Design the vane that blocks a light beam up to 6 mm across. It sits on a small actuator's shaft and swings between two pins.

Datum: the shaft's axis, seen from the circuit board in front of it. The beam passes 15.5 mm to the left and 45 mm below. Out of the beam, the vane rests 2° to the right of hanging straight down, against a 1.5 mm pin 29.5 mm directly below the shaft. In the beam it stops on a like pin 15.5 mm left and 26 mm below.

The shaft is 2 mm across with two flats 1.4 mm apart, level at mid-stroke. It has a shoulder 4.5 mm behind the board. Another vane sweeps the first 2 mm behind the board, but stays at least 7.8 mm to the left of the shaft; the pins reach 4.4 mm; a wall stands at 5.6 mm. A lug stands 11 mm to the right of the shaft.

The actuator's magnet holds only 0.3 N mm, without current. 1,000 a year.

Weight decides most of this: the magnet must hold the vane out to one side. Black polycarbonate, moulded 1.5 mm thick, gives about 0.6 g. Even with all of it at the disc, that is 0.006 N x 15.5 mm = 0.09 N mm, under a third of the holding torque.

The disc is 15.4 mm across, centred 47.6 mm from the shaft. It covers the beam with 4.7 mm to spare all round, and at rest it still clears the lug. A recess 12.5 mm across thins it to 1 mm.

The arm is cranked so that its two edges meet the two pins exactly at the end positions; it needs no separate stop faces.

The hub is 5 mm across and 4 mm long. It seats on the shaft's shoulder, which puts the disc 3 to 4.5 mm behind the board: 1 mm clear of the other vane, yet still on the pins. Its two-flat hole is turned 8.5°, the vane's angle at mid-stroke.

The part in CadQuery (millimetres):

```python
"""Shutter paddle, hanging straight down from the shaft's axis, with X to the right as seen from the board.
Z = 0 is the shaft's shoulder, and Z runs toward the board. The places of axle, beam and pins
count sideways from the beam, and upward from a level 131 below the shaft."""

from math import atan2, cos, degrees, hypot, radians, sin
import cadquery as cq

beam_z = 86
glue_gap = 0.06
axle_y, axle_z, axle_d, axle_flat = 15.5, 131, 2, 0.7
paddle_d = 15.4
paddle_t = 1.5
hub_d = 5
hub_l = 4
filter_d = 12.5
recess = 0.5
paddle_l = hypot(axle_y, axle_z - beam_z)
paddle_rest, paddle_in = 2, degrees(atan2(axle_y, axle_z - beam_z))
flat_turn = (paddle_in - paddle_rest) / 2  # of the shaft's flats in the hub: the stroke lies evenly about the solenoid's dead centre
rest_pin_z = 101.5
beam_pin_z = 105
pin_d = 1.5


def hub_hole():
    """Two flats, so that the solenoid is the same either way up."""
    flats = (
        cq.Workplane("XY")
        .rect(2 * axle_d, 2 * axle_flat + glue_gap)
        .extrude(hub_l)
        .rotate((0, 0, 0), (0, 0, 1), flat_turn)
    )
    return cq.Workplane("XY").circle((axle_d + glue_gap) / 2).extrude(hub_l).intersect(flats)


def paddle():
    """Its cranked arm lies against the pin below the shaft at rest, and against the pin to the left in the beam."""
    def across(y, z, angle):
        return (y - axle_y) * cos(radians(angle)) + (z - axle_z) * sin(radians(angle))

    outer, inner = across(axle_y, rest_pin_z, paddle_rest) - pin_d / 2, across(0, beam_pin_z, -paddle_in) + pin_d / 2
    arm = (
        cq.Workplane("XY")
        .polyline([(-1.8, 0), (inner, -18), (inner, 4 - paddle_l), (outer, 4 - paddle_l), (outer, -19), (1.8, 0)])
        .close()
        .extrude(paddle_t)
    )
    disc = cq.Workplane("XY").center(0, -paddle_l).circle(paddle_d / 2).extrude(paddle_t)
    hub = cq.Workplane("XY").circle(hub_d / 2).extrude(hub_l)
    return arm.union(disc).union(hub).cut(hub_hole())


window = (
    cq.Workplane("XY", origin=(0, -paddle_l, paddle_t))
    .circle(filter_d / 2)
    .extrude(-recess)
)
result = paddle().cut(window)
```
